This wall is the back of a sprayer's control cabinet. It holds the electrics (3.5 kg) and ties the front of a 200 litre tank, 400 N along x. Datum: x forward, y from the centreline, z from the ground, mm.
The tank's four M8 bosses end at x 535, y ±240, z 430 and 690. The deck is at z 375, M8 at x 558, y ±230. A cover slips over, inside faces y ±293.5, M6 at x 555, z 549 and 724. The lid rests at z 759, M6 at x 556, y -232 and 274.
M5 units, centre and hole offsets (y, z): (±140, 530) ±42, ±92; (0, 455) ±36, 0; (-170, 690) ±38, 0; (120, 690) ±58, 0; (0 and ±54, 555) 0, ±48; (±218, 530) 0, ±34. M3 circuit board: (-30, 690) ±55, ±35.
200 a year; damp.

One sheet can be mounting plate, tank stay and frame for the cover, so I make it a shallow tray: a 3 mm wall with a 36 mm flange on all four edges, facing forward. The bottom flange bolts to the deck, the side flanges take the cover and the top one the lid. They also stiffen the wall against the tank's push.

Side flanges stop 8 mm short of top and bottom, and those stop 8 mm short of the sides. The corners stay open and need no welding. But each leaves a hole of 8 x 8 mm from the rear into the cabinet, which neither cover nor lid shuts and which would let damp and spray in to the electrics. So I have all four filled with sealing putty once the cover is on, the upper two flush with the top flange before the lid goes down. Whoever takes the cover off later fills them anew.

All electrics stand on the front face, at x 538, where they can be wired before the cover goes on. The 24 unit holes are 5.5 mm, for M5 bolts into weld nuts, because the tank blocks the rear. The four board holes are tapped M3 in the sheet, six turns, enough for a light board. S235, laser-cut, bent, powder coated with the threads masked.

The part in CadQuery (millimetres):

```python
"""Cabinet back."""

import cadquery as cq

SIDES = (-1, 1)  # right, left
PANEL_T = 3  # this wall's sheet
COVER_T = 1.5
DECK_Z = 375
FRONT_BOSSES = [(y, z) for y in (-240, 240) for z in (430, 690)]
CABINET_X = (535, 713)
CABINET_Y = 295
CABINET_TOP = 759
CABINET_SCREWS = ((555, 724), (555, 549))
LID_SCREWS = [(556, y) for y in (-232, 274)]
CONTROLLERS = [(y, 530) for y in (-140, 140)]  # inside of the cabinet
CONTACTOR, FUSE, RECEIVER, REGULATOR, BOARD_AT = (0, 455), (0, 555), (-170, 690), (120, 690), (-30, 690)
CONVERTER_FUSE, CHARGE_FUSE = ((s * 54, FUSE[1]) for s in SIDES)
STOP_RELAY, IGNITION_RELAY = ((s * 218, 530) for s in SIDES)
CONTROLLER_HOLES = [(x, y) for x in (-42, 42) for y in (-92, 92)]
CONTACTOR_HOLES, FUSE_HOLES, RELAY_HOLES = ((-36, 0), (36, 0)), ((0, -48), (0, 48)), ((0, -34), (0, 34))
RECEIVER_HOLES, REGULATOR_HOLES = ((-38, 0), (38, 0)), ((-58, 0), (58, 0))
BOARD = (120, 80, 1.6)
BOARD_INSET = 5
BOARD_HOLES = [(x * (BOARD[0] / 2 - BOARD_INSET), y * (BOARD[1] / 2 - BOARD_INSET)) for x in SIDES for y in SIDES]
CLEAR = {3: 3.4, 4: 4.5, 5: 5.5, 6: 6.6, 8: 9, 10: 11, 16: 17}

wall_units = [*((c, CONTROLLER_HOLES) for c in CONTROLLERS), (CONTACTOR, CONTACTOR_HOLES), (RECEIVER, RECEIVER_HOLES), (REGULATOR, REGULATOR_HOLES),
              *((p, FUSE_HOLES) for p in (FUSE, CONVERTER_FUSE, CHARGE_FUSE)), *((p, RELAY_HOLES) for p in (STOP_RELAY, IGNITION_RELAY))]
wall_screws = [(y + u, z + v) for (y, z), ears in wall_units for u, v in ears]
board_posts = [(BOARD_AT[0] + u, BOARD_AT[1] + v) for u, v in BOARD_HOLES]
feet = [(CABINET_X[0] + 23, y) for y in (-230, 230)]  # what is bolted to the deck's weld nuts


def holes(plane, origin, points, d, reach=12):
    """Holes through what lies within reach of each point."""
    return cq.Workplane(plane, origin=origin).pushPoints(points).circle(d / 2).extrude(reach, both=True)


def folded(workplane, x, leg, low, high, t):
    """The section of a bent sheet: a web at x with a leg at either end, t is also the inside radius."""
    return (
        workplane.moveTo(x + leg, high)
        .lineTo(x + 2 * t, high)
        .tangentArcPoint((x, high - 2 * t), relative=False)
        .lineTo(x, low + 2 * t)
        .tangentArcPoint((x + 2 * t, low), relative=False)
        .lineTo(x + leg, low)
        .lineTo(x + leg, low + t)
        .lineTo(x + 2 * t, low + t)
        .tangentArcPoint((x + t, low + 2 * t), relative=False)
        .lineTo(x + t, high - 2 * t)
        .tangentArcPoint((x + 2 * t, high - t), relative=False)
        .lineTo(x + leg, high - t)
        .close()
    )


CABINET_INSIDE = CABINET_Y - COVER_T

x, leg, back = CABINET_X[0], 36, 2 * PANEL_T + 2  # the open corners are filled with sealing putty once the cover is on
wall = folded(cq.Workplane("XZ"), x, leg, DECK_Z, CABINET_TOP, PANEL_T).extrude(CABINET_INSIDE - back, both=True)
wall = wall.union(
    folded(cq.Workplane("XY", origin=(0, 0, DECK_Z + back)), x, leg, -CABINET_INSIDE, CABINET_INSIDE, PANEL_T)
    .extrude(CABINET_TOP - DECK_Z - 2 * back)
)
for d, points in ((CLEAR[8], FRONT_BOSSES), (CLEAR[5], wall_screws), (3, board_posts)):
    wall = wall.cut(holes("YZ", (x, 0, 0), points, d))
for s in SIDES:
    wall = wall.cut(holes("XZ", (0, s * CABINET_INSIDE, 0), CABINET_SCREWS, CLEAR[6]))
wall = wall.cut(holes("XY", (0, 0, CABINET_TOP), LID_SCREWS, CLEAR[6]))
wall = wall.cut(holes("XY", (0, 0, DECK_Z), feet, CLEAR[8]))

result = wall
```
